Background: a frameless motor drives a strain wave reducer in each joint of a camera head. This part holds the stator and centres the rotor on the reducer. Heights are from the joint's mounting plane.

- Seat below: face at 22, bore Ø45 from 15.5 to 22, four M2.5 threads on Ø57 at 30° and every 90°.
- Wave generator: up to Ø41 below 15.2, then a Ø18.8 hub to 20.1, turning.
- Lower rotor bearing: 12 × 21 × 5, from 21.5.
- Stator: Ø50, from 31 to 39, bonded. Windings up to Ø46.8 reach from 27 to 43; their leads leave sideways above 42.
- End cap above: seats at 47.5, centred in the stator's bore, four M2.5 screws on Ø55 at 60° and every 90°.
- The finished joint passes through a Ø64 hole.
- Reducer and rotor must share an axis within hundredths of a millimetre.
- Build quantity: 300 a year.

Three round seats have to line up: the spigot in the reducer's bore, the bearing and the stator. Turning from 6061-T6 bar gives them, and aluminium carries the stator's heat away.

The spigot is Ø44.99, with 0.01 mm of play. Its inside is opened to Ø38 for the wave generator's hub. The bearing is pressed into Ø20.99 against a 1 mm lip. The stator slides into Ø50.05, which leaves room for adhesive, and stops on a narrow shoulder at 31. Below that the floor lies at 26, 1 mm clear of the windings.

The foot is Ø63.5 to pass the Ø64 hole; above 25 mm the body is Ø60. The four mounting screws sit on this foot, so Ø5 channels run down the side for screws and driver. They leave about 1 mm of wall beside the stator. The cap's screws stand 30° round from them. A 12 mm wide notch across the top, from 42 up, lets the leads out.

The part in CadQuery (millimetres):

```python
"""Motor housing."""

import math
import cadquery as cq

PITCH = {2: 0.4, 2.5: 0.45, 3: 0.5, 4: 0.7, 5: 0.8, 6: 1}  # ISO 261 coarse
CLEAR = {2: 2.4, 2.5: 2.9, 3: 3.4, 4: 4.5, 5: 5.5, 6: 6.6}  # ISO 273 medium
DRILL_POINT = 140
BOND = 0.05
N6 = 0.01
REGISTER = 0.01  # play of a pilot that centres the reducer's parts, H6/h6
LEAD, BREAK = 0.5, 0.3  # lead-in chamfer, broken edge


def ring(d, count, start=0):
    """Places on a bolt circle."""
    return [(d / 2 * math.cos(a), d / 2 * math.sin(a)) for a in (math.radians(start + 360 * k / count) for k in range(count))]


SPLINE_W = 6.5
WAVE_L = 11.1
SPLINE_Z = 9
SPLINE_TOP = SPLINE_Z + SPLINE_W
WAVE_TOP = SPLINE_Z + WAVE_L
LEDGE_TOP = 22
LEDGE_D = 45
STATOR_OD = 50
STATOR_RIM = 1.6
STATOR_Z, WINDING_ROOM = 31, 1
FRONT_OD = 21
FRONT_Z = 21.5
MOTOR_BASE_D, MOTOR_D, MOTOR_STEP, MOTOR_FLOOR, MOTOR_TOP = 63.5, 60, 25, 26, 47.5
MOTOR_Z, WAVE_ROOM_D = SPLINE_TOP + 0.5, 38  # end of the motor's spigot, and its bore
MOTOR_HOLES, SCALLOP_D = ring(57, 4, 30), 5  # M2.5, with a way for the driver down the motor's side
NOTCH_W, NOTCH_Z = 12, 42  # lets the motor's leads out
CAP_HOLES = ring(55, 4, 60)
CAP_DEPTH = 6.8


def section(*corners):
    """Half section for a revolve about z, from corners (diameter, z) or (diameter, z, chamfer)."""
    points = []
    for i, (d, z, *size) in enumerate(corners):
        corner = cq.Vector(d / 2, z)
        if size:
            for other in (corners[i - 1], corners[(i + 1) % len(corners)]):
                along = (cq.Vector(other[0] / 2, other[1]) - corner).normalized()
                points.append(corner + along * size[0])
        else:
            points.append(corner)
    return cq.Workplane("XZ").polyline(points).close()


def drilling(d, depth, core, past):
    """The room of a blind hole: d to its depth, then the drill's core and point."""
    point = core / 2 / math.tan(math.radians(DRILL_POINT / 2))
    profile = section((0, 0), (d, 0), (d, -depth), (core, -depth), (core, -depth - past), (0, -depth - past - point))
    return profile.revolve(360, (0, 0, 0), (0, 1, 0)).val()


def runout(pitch):
    return math.ceil(15 * pitch + 0.5) / 10


def tapped(places, z, d, depth):
    pitch = PITCH[d]
    room = drilling(d, depth, d - pitch, runout(pitch))
    return cq.Workplane("XY", origin=(0, 0, z)).pushPoints(places).eachpoint(lambda loc: room.moved(loc), True)


def bored(places, z, d, depth):
    return cq.Workplane("XY", origin=(0, 0, z)).pushPoints(places).circle(d / 2).extrude(-depth)


spigot, bond, shoulder, seat = LEDGE_D - REGISTER, STATOR_OD + BOND, STATOR_OD - 2 * (STATOR_RIM - WINDING_ROOM), FRONT_OD - N6
housing = section(
    (WAVE_ROOM_D, MOTOR_Z, BREAK),
    (spigot, MOTOR_Z, LEAD),
    (spigot, LEDGE_TOP),
    (MOTOR_BASE_D, LEDGE_TOP, BREAK),
    (MOTOR_BASE_D, MOTOR_STEP, BREAK),
    (MOTOR_D, MOTOR_STEP),
    (MOTOR_D, MOTOR_TOP, BREAK),
    (bond, MOTOR_TOP, LEAD),
    (bond, STATOR_Z),
    (shoulder, STATOR_Z),
    (shoulder, MOTOR_FLOOR),
    (seat, MOTOR_FLOOR, BREAK),
    (seat, FRONT_Z),
    (FRONT_OD - 3, FRONT_Z),
    (FRONT_OD - 3, WAVE_TOP + 0.4),
    (WAVE_ROOM_D, WAVE_TOP + 0.4),
).revolve(360, (0, 0, 0), (0, 1, 0))

notch = cq.Workplane("XY", origin=(0, 0, NOTCH_Z)).box(MOTOR_BASE_D, NOTCH_W, MOTOR_TOP - NOTCH_Z, centered=(True, True, False))

result = (
    housing
    .cut(bored(MOTOR_HOLES, MOTOR_TOP, SCALLOP_D, MOTOR_TOP - MOTOR_STEP))
    .cut(bored(MOTOR_HOLES, MOTOR_TOP, CLEAR[2.5], MOTOR_TOP - LEDGE_TOP))
    .cut(tapped(CAP_HOLES, MOTOR_TOP, 2.5, CAP_DEPTH))
    .cut(notch)
)
```
